The steering fork hangs from this plate, between walls 292 mm apart with 1 mm packing each side. Datum: swivel axis, +y to the forks. Underneath sits a bearing, 120 mm outside, 8 M5 on 105; its inner ring, 78 across, turns, and a 42 mm tube passes up. Each wall gives three M8 at y -35, 30, 95 and two 8 mm dowels at y -65, 65. Two 10 mm pins at x ±71.3, y 10 stop the turn. On top: encoder, M4 at y ±46; computer, M4 at x -97 ±38, y 50 ±60; safety controller, M4 at x ±38, y 95 ±30; board, M3 at x 95 ±40, y 55 ±60. A cable clip needs M5 in the front edge, x -40. Load: 4.8 kN up, and 1.0 kN push 360 mm below. 200 a year.

Screws and dowels enter through the edges, so I want a thick plate: 15 mm leaves 3.5 mm of metal on each side of an M8. In 6061 it weighs about 2.3 kg, where steel would be nearly 7. The upward load over the 290 mm span gives some 70 MPa across the bearing seat.

The plate is 290 × 210 mm and is milled from below in one set-up, then drilled in three edges; the rolled top face stays as it is. A seat of 120.05 mm, 2 mm deep, centres the bearing. Inside it a 92 mm relief, 4 mm deep, keeps off the turning ring, and a 48 mm hole clears the tube.

The push tips the plate, and the dowels resist that 130 mm apart, with about 2.7 kN on the worst. Their holes are 8 mm and 20 deep; the M8 threads beside them only clamp. A welded chassis is some tenths of a millimetre out, so tight dowels would not enter holes finished beforehand in plate and walls. The mill therefore leaves these four out, and so does the program. The bare plate and its packing are screwed into the chassis, then the holes are drilled 7.8 mm and reamed 8 H7 through wall and plate together. I ask the walls' designer for 7 mm holes there, not 8, to guide the first drill. The plate comes out again for its bearing, so plate and packing are marked with their chassis's number. All threads for the gear on top go right through. Anodising protects it, with the seats masked; the dowel holes come later and stay bare.

CAD program (build123d, mm):

```python
"""Steering deck, as it leaves the mill. About the swivel; its underside lies on z = 0."""

import math
from build123d import *

THICK = 15
PITCH = {3: 0.5, 4: 0.7, 5: 0.8, 6: 1, 8: 1.25}
CORE = {3: 2.5, 4: 3.3, 5: 4.2, 6: 5, 8: 6.8}
SIDES = (1, -1)
WALL_X = 146
STEER_Y = 165
STEER_RANGE = 90
SHIM = 1
SLEW, SLEW_CIRCLES = (55, 120, 15), (65, 105)  # crossed roller bearing RU85
BOARD_DECK_Y = (85, 295)
DECK_X = WALL_X - SHIM
DECK_PILOT = 2
DECK_SEAT = SLEW[1] + 0.05
DECK_RELIEF, DECK_HOLE, DECK_SCREW_Y, DECK_THREAD = 92, 48, (130, 195, 260), 20
STOP_R = 72
STOP_D = 10
STOP_ANGLE = STEER_RANGE + 2 * math.degrees(math.asin(STOP_D / 2 / STOP_R))
ENCODER_EAR = 46
P_CLIP_X = -40
P_CLIP_THREAD = 12
BOARD_AT = (95, 220)
BOARD_SCREW = (40, 60)
COMPUTER_AT = (-97, 215)
COMPUTER_SCREW = (38, 60)
SAFETY_AT = (0, 260)
SAFETY_SCREW = (38, 30)


def ring(diameter, count, start=0):
    """Points evenly spaced on a bolt circle."""
    return [(diameter / 2 * math.cos(a), diameter / 2 * math.sin(a)) for a in (math.radians(start + 360 * k / count) for k in range(count))]


def four(x, y, about=(0, 0)):
    return [(about[0] + i * x, about[1] + j * y) for j in SIDES for i in SIDES]


OUTER_BOLTS = ring(SLEW_CIRCLES[1], 8, 22.5)
STOP_PINS = [(s * STOP_R * math.sin(math.radians(STOP_ANGLE)), -STOP_R * math.cos(math.radians(STOP_ANGLE))) for s in SIDES]
ENCODER_BOLTS = [(0, s * ENCODER_EAR) for s in SIDES]
BOARD_BOLTS, COMPUTER_BOLTS, SAFETY_BOLTS = four(*BOARD_SCREW, BOARD_AT), four(*COMPUTER_SCREW, COMPUTER_AT), four(*SAFETY_SCREW, SAFETY_AT)
AFT = (0, 1, 0)


def level(z):
    return Plane.XY.offset(z)


def front(y):
    """The x-z plane at y, seen from the nose."""
    return Plane.XZ.offset(-y)


def side(x):
    """The y-z plane at x, seen from the right."""
    return Plane.YZ.offset(x)


def discs(plane, points, diameter):
    with BuildSketch(plane) as shape:
        with Locations(*points):
            Circle(diameter / 2)
    return shape.sketch


def panes(plane, points, width, height, radius=0):
    with BuildSketch(plane) as shape:
        with Locations(*points):
            RectangleRounded(width, height, radius) if radius else Rectangle(width, height)
    return shape.sketch


def cut(sketch, depth):
    """Sinks the sketch into the piece, against its plane's normal."""
    extrude(sketch, amount=-depth, mode=Mode.SUBTRACT)


def holes(plane, points, diameter, depth):
    cut(discs(plane, points, diameter), depth)


def tapped(plane, points, size, depth):
    """Blind threads, drilled two and a half pitches deeper."""
    holes(plane, points, size, depth)
    holes(plane, points, CORE[size], depth + 2.5 * PITCH[size])


def about_swivel(points):
    return [(x, y - STEER_Y) for x, y in points]


under = Plane.XY.reverse()
with BuildPart() as deck:
    extrude(panes(level(0), about_swivel([(0, sum(BOARD_DECK_Y) / 2)]), 2 * DECK_X, BOARD_DECK_Y[1] - BOARD_DECK_Y[0], 4), amount=THICK)
    holes(under, [(0, 0)], DECK_SEAT, DECK_PILOT)
    holes(under, [(0, 0)], DECK_RELIEF, 2 * DECK_PILOT)
    holes(under, [(0, 0)], DECK_HOLE, THICK)
    holes(level(THICK), OUTER_BOLTS, 5, THICK)
    holes(level(THICK), STOP_PINS, STOP_D, THICK)
    holes(level(THICK), ENCODER_BOLTS + about_swivel(COMPUTER_BOLTS + SAFETY_BOLTS), 4, THICK)
    holes(level(THICK), about_swivel(BOARD_BOLTS), 3, THICK)
    for edge in (side(DECK_X), Plane((-DECK_X, 0, THICK), x_dir=AFT, z_dir=(-1, 0, 0))):
        tapped(edge, [(y - STEER_Y, THICK / 2) for y in DECK_SCREW_Y], 8, DECK_THREAD)
        # The dowels carry the nose, 2.7 kN each at most; the screws only clamp. The dowel holes, 8 H7 and 20 deep
        # at y -65 and 65, are drilled and reamed through wall and plate together, in the chassis
    tapped(front(BOARD_DECK_Y[0] - STEER_Y), [(P_CLIP_X, THICK / 2)], 5, P_CLIP_THREAD)

result = deck.part
```
